Choose and shape the blue nose light for a mini drone; each aircraft takes two, so 400,000 a year.

It is soldered into the front of a 0.8 mm circuit board. Measure from the board's top face, its front edge and the lamp's centreline. Two 0.9 mm holes at 2.54 mm pitch lie 1.2 mm behind the edge. The beam points straight ahead, with its axis 1.1 mm above the board. A window in the cover lies outboard, from 0.1 to 3.6 mm ahead of the edge; its inner side slants from 1.1 mm out at the rear to the centreline at the front. The roof's inside is about 2.6 mm above the board 2 mm ahead of the edge, and falls to about 2.2 mm at 3 mm ahead.

Supply: 5 mA from a 3.7 V cell. There is no load beyond its own weight.

The roof sets the size. A common 3 mm lamp would reach 1.1 + 1.5 = 2.6 mm above the board and touch it. A bought 1.8 mm blue epoxy lamp reaches 2.0 mm, and its base 2.3 mm.

That base is 2.4 mm high, so its lower half is deeper than the 1.1 mm under the axis. The lamp therefore hangs 0.8 mm ahead of the board's edge instead of lying on it. Its 3 mm body then ends 3.8 mm ahead, and part of its outboard half shows through the window.

The legs come ready formed: back 2 mm from the body, then down through the board, with 0.4 mm left below for solder. They are 0.5 mm square, 0.71 mm over the corners, and drop freely into the 0.9 mm holes. The two legs alone carry the lamp. They have no shoulder, so its height must be set while it is soldered.

The part in FreeCAD (millimetres):

```python
"""Eye lamp. 1.8 mm lamp looking ahead under its window, its legs bent down into the board.

Ahead is -y, and x = 0 is the lamp's centreline. The board's top face lies at z = 21.5, its underside at BOARD_Z, and its front edge at y = -22.8.
"""

import math

import FreeCAD as App
import Part
from FreeCAD import Vector

GAP = 0.1
BOARD_Z = 20.7
EYE_LAMP_D, EYE_LAMP_AT, EYE_LAMP_L, EYE_LAMP_BASE, EYE_LAMP_PINS = 1.8, (6.8, -26.6, 22.6), 3, (3.3, 2.4, 1.4), -21.6
LEG_W = 0.5
LEG_PITCH = 2.54


def row(count, pitch):
    return [(k - (count - 1) / 2) * pitch for k in range(count)]


def lamp_leg(start, corner, end):
    x, half = start.x - LEG_W / 2, LEG_W / 2
    bend_y, bend_z = corner.y - LEG_W, corner.z - LEG_W

    def on_bend(radius, angle):
        a = math.radians(angle)
        return Vector(x, bend_y + radius * math.cos(a), bend_z + radius * math.sin(a))

    outer = [on_bend(LEG_W + half, a) for a in (90, 45, 0)]
    inner = [on_bend(LEG_W - half, a) for a in (0, 45, 90)]
    end_out, end_in = Vector(x, end.y + half, end.z), Vector(x, end.y - half, end.z)
    start_low, start_high = Vector(x, start.y, start.z - half), Vector(x, start.y, start.z + half)
    profile = Part.Wire([
        Part.LineSegment(start_high, outer[0]).toShape(),
        Part.Arc(*outer).toShape(),
        Part.LineSegment(outer[2], end_out).toShape(),
        Part.LineSegment(end_out, end_in).toShape(),
        Part.LineSegment(end_in, inner[0]).toShape(),
        Part.Arc(*inner).toShape(),
        Part.LineSegment(inner[2], start_low).toShape(),
        Part.LineSegment(start_low, start_high).toShape(),
    ])
    return Part.Face(profile).extrude(Vector(LEG_W, 0, 0))


(_, tip, z), (width, height, deep) = EYE_LAMP_AT, EYE_LAMP_BASE
back = tip + EYE_LAMP_L
ahead = Vector(0, -1, 0)

lamp = Part.makeCylinder(width / 2, deep, Vector(0, back, z), ahead)
lamp = lamp.common(Part.makeBox(width, deep, height, Vector(-width / 2, back - deep, z - height / 2)))
lamp = lamp.fuse(Part.makeCylinder(EYE_LAMP_D / 2, EYE_LAMP_L, Vector(0, back, z), ahead)).removeSplitter()
lamp = lamp.makeFillet(EYE_LAMP_D / 2 - GAP, [e for e in lamp.Edges if abs(e.CenterOfMass.y - tip) < 0.01])
legs = [
    lamp_leg(Vector(x, back - 0.5, z), Vector(x, EYE_LAMP_PINS, z), Vector(x, EYE_LAMP_PINS, BOARD_Z - 0.4))
    for x in row(2, LEG_PITCH)
]

result = lamp.multiFuse(legs).removeSplitter()
Part.show(result)
```
